- Ten-slot section of a grooved wall that holds circuit boards flat in a carrying rack. Five stand one above another at 100 mm pitch, with slots evenly spaced throughout.
- Slots: 10 mm pitch, 5.5 mm wide, 3 mm deep, open at both ends of a 355 mm long wall. Boards are pushed in from the end.
- Two bare aluminium uprights stand behind, 109 mm either side of the middle. Each has a front flange 50 mm wide and 1.2 mm thick, its face 1.9 mm behind the groove floor, on a box 40 mm wide.
- Each flange has a 12 mm hole at the section's mid-height, midway between two slots.
- Corner posts come within 9.5 mm behind the groove floor.
- Load: 20 N of boards per section.
- Temperature: 0 to 80 °C, fitted at 20 °C. Slots must keep their pitch.
- Charge must drain to the uprights; 10^3 to 10^9 ohms from board to rack base.
- Volume: 100,000 a year.

At 100,000 a year, with ten slots and its fixings in one piece, the panel is injection moulded. Conductive polypropylene drains the boards' charge into the bare uprights.

Heat sets the height. Over 60 K a 100 mm panel grows 100 x 60 x 10^-4 = 0.6 mm, so it is 99.2 mm high and grows into a 0.8 mm joint. Each panel hangs on its own two pegs, so growth does not add up along the wall.

Hooks 32 mm long at the top and bottom edges slide over the flanges, with 1 mm of room each side for growth in length. The pegs snap into the 12 mm holes. They are ramped above, to slide on, and square below, where each bears 20 / 2 = 10 N on average.

The web is 1.8 mm thick. Lands are cored from behind to avoid thick sections, and 1.1 mm ribs stiffen the groove floors. Over the last 10 mm at each end the lands narrow from 4.5 to 2 mm and the floors flare by 0.8 mm, to lead a board in.

The model, in CadQuery:

```python
"""Panel. Ten board slots of the magazine standard: 5.5 wide and 3 deep at a pitch of 10."""

import math

import cadquery as cq

LENGTH = 355
LINE_Y = 109  # centre line of an upright, either side of the middle
DRAFT, BOSS_DRAFT = 0.6, 1
PLAY = 0.2
END_PLAY = 1
SLOTS = 10
PITCH = 10
GROOVE = 5.5
LAND_H = 3
PANEL_PITCH, LAND = SLOTS * PITCH, PITCH - GROOVE
HEAT_GAP = 0.8  # each panel hangs on its own pegs and grows into the joint
PANEL_H = PANEL_PITCH - HEAT_GAP
LEAD_IN, LAND_TIP, FLARE, WEB, PANEL_BACK, BORDER = 10, 2, 0.8, 1.8, 7.5, 1.6
RIB, RIB_H = 1.1, 2.5
CORE_W, CORE_L = 1.6, 28
HOOK_L, HOOK_BACK, HOOK_WALL = 32, 5.6, 2
PEG_HOLE, PEG_W, PEG_H, PEG_RAMP = 12, 7, 0.9, 1.5
UPRIGHT_X, UPRIGHT_T, UPRIGHT_W, FLANGE_W = 1.9, 16, 40, 50
UPRIGHT_WALL = 1.2
FRAME_BACK, HOOK_Y = UPRIGHT_X + UPRIGHT_T, FLANGE_W / 2 + END_PLAY + HOOK_WALL
SIDES = (1, -1)


def hook_slots():
    """The T-slots in which a panel takes the uprights, widening towards its edges."""
    flange_back = UPRIGHT_X + UPRIGHT_WALL + PLAY
    spread = HOOK_L * math.tan(math.radians(DRAFT))

    def slot(back, width):
        # Drawn at the panel's edge, where the slot is widest
        return (
            cq.Workplane("YX", origin=((WEB + back) / 2, 0, PANEL_H / 2))
            .pushPoints([(s * LINE_Y, 0) for s in SIDES])
            .rect(width + 2 * (END_PLAY + spread), back - WEB + 2 * spread)
            .extrude(HOOK_L, taper=DRAFT)
        )

    slots = slot(flange_back, FLANGE_W).union(slot(FRAME_BACK, UPRIGHT_W))
    return slots.mirror("XY", union=True)


def land_cores():
    """The grooves that hollow a panel's lands from behind."""
    spans = ((0, LINE_Y - HOOK_Y), (LINE_Y - CORE_L / 2, LINE_Y + CORE_L / 2), (LINE_Y + HOOK_Y, LENGTH / 2 - LEAD_IN))
    cores = cq.Workplane("ZY", origin=(WEB, 0, 0))
    for y0, y1 in spans:
        cores = cores.rarray(PITCH, y0 + y1, SLOTS - 1, 2).rect(CORE_W, y1 - y0 - 2 * BORDER)
    return cores.extrude(LAND_H, taper=BOSS_DRAFT)


def panel_peg():
    """Snaps into an upright's hole: ramped above to slide on, square below to bear the boards."""
    top = PEG_HOLE / 2 - 2 * PLAY
    gap = cq.Workplane("YZ").rect(PEG_HOLE, CORE_W).extrude(PEG_H)
    ramp = (
        cq.Workplane("XZ")
        .polyline([(0, top), (PEG_H, top - PEG_RAMP), (PEG_H, top)])
        .close()
        .extrude(PEG_W, both=True)
    )
    return (
        cq.Workplane("YZ")
        .center(0, -PLAY)
        .slot2D(PEG_HOLE - 2 * PLAY, PEG_W, 90)
        .extrude(PEG_H)
        .cut(ramp)
        .cut(gap)
    )


end, slots, cores, peg = LENGTH / 2, hook_slots(), land_cores(), panel_peg()

# The groove floor flares and the lands are pointed at both ends, to lead a board in
mouth = [(WEB, end), (FLARE, end), (0, end - LEAD_IN)]
panel = (
    cq.Workplane("XY")
    .polyline(mouth + [(x, -y) for x, y in reversed(mouth)])
    .close()
    .extrude(PANEL_H / 2, both=True)
)

nose = [(LAND / 2, end - LEAD_IN), (LAND_TIP / 2, end), (-LAND_TIP / 2, end), (-LAND / 2, end - LEAD_IN)]
land = nose + [(-z, -y) for z, y in nose]
# The outermost lands are cut off at the panel's edges
edge_land = [
    (PANEL_H / 2, end),
    (PANEL_PITCH / 2 - LAND_TIP / 2, end),
    (PANEL_PITCH / 2 - LAND / 2, end - LEAD_IN),
    (PANEL_PITCH / 2 - LAND / 2, LEAD_IN - end),
    (PANEL_PITCH / 2 - LAND_TIP / 2, -end),
    (PANEL_H / 2, -end),
]
lands = cq.Workplane("ZY", origin=(FLARE, 0, 0))
for i in range(1, SLOTS):
    lands = lands.polyline([(z + i * PITCH - PANEL_PITCH / 2, y) for z, y in land]).close()
for s in SIDES:
    lands = lands.polyline([(s * z, s * y) for z, y in edge_land]).close()
panel = panel.union(lands.extrude(LAND_H + FLARE, taper=BOSS_DRAFT))

# Border and ribs of the back
back = cq.Plane.YZ(origin=(WEB, 0, 0))
inner, outer = LINE_Y - HOOK_Y + HOOK_WALL / 2, LINE_Y + HOOK_Y - HOOK_WALL / 2
long_sides = (
    cq.Workplane(back)
    .rarray(1, PANEL_H - BORDER, 1, 2)
    .rect(2 * inner, BORDER)
    .rarray(outer + end, PANEL_H - BORDER, 2, 2)
    .rect(end - outer, BORDER)
    .extrude(PANEL_BACK - WEB, taper=DRAFT)
)
cross_walls = (
    cq.Workplane(back)
    .pushPoints([(0, 0), (end - BORDER / 2, 0), (BORDER / 2 - end, 0)])
    .rect(BORDER, PANEL_H)
    .extrude(PANEL_BACK - WEB, taper=DRAFT)
)
panel = panel.union(long_sides.union(cross_walls))

rib_start, rib_end = LINE_Y + HOOK_Y - PLAY, end - PLAY
ribs = (
    cq.Workplane(back)
    .rarray(1, PITCH, 1, SLOTS)
    .rect(2 * (LINE_Y - HOOK_Y + PLAY), RIB)
    .rarray(rib_start + rib_end, PITCH, 2, SLOTS)
    .rect(rib_end - rib_start, RIB)
    .extrude(RIB_H, taper=BOSS_DRAFT)
)
panel = panel.union(ribs)

# Hooks over the uprights' flanges
hooks = (
    cq.Workplane(back)
    .rarray(2 * LINE_Y, PANEL_H - HOOK_L, 2, 2)
    .rect(2 * HOOK_Y, HOOK_L)
    .extrude(HOOK_BACK - WEB, taper=DRAFT)
)
panel = panel.union(hooks).cut(slots)
for s in SIDES:
    panel = panel.union(peg.translate((WEB, s * LINE_Y, 0)))
panel = panel.cut(cores)

result = panel
```
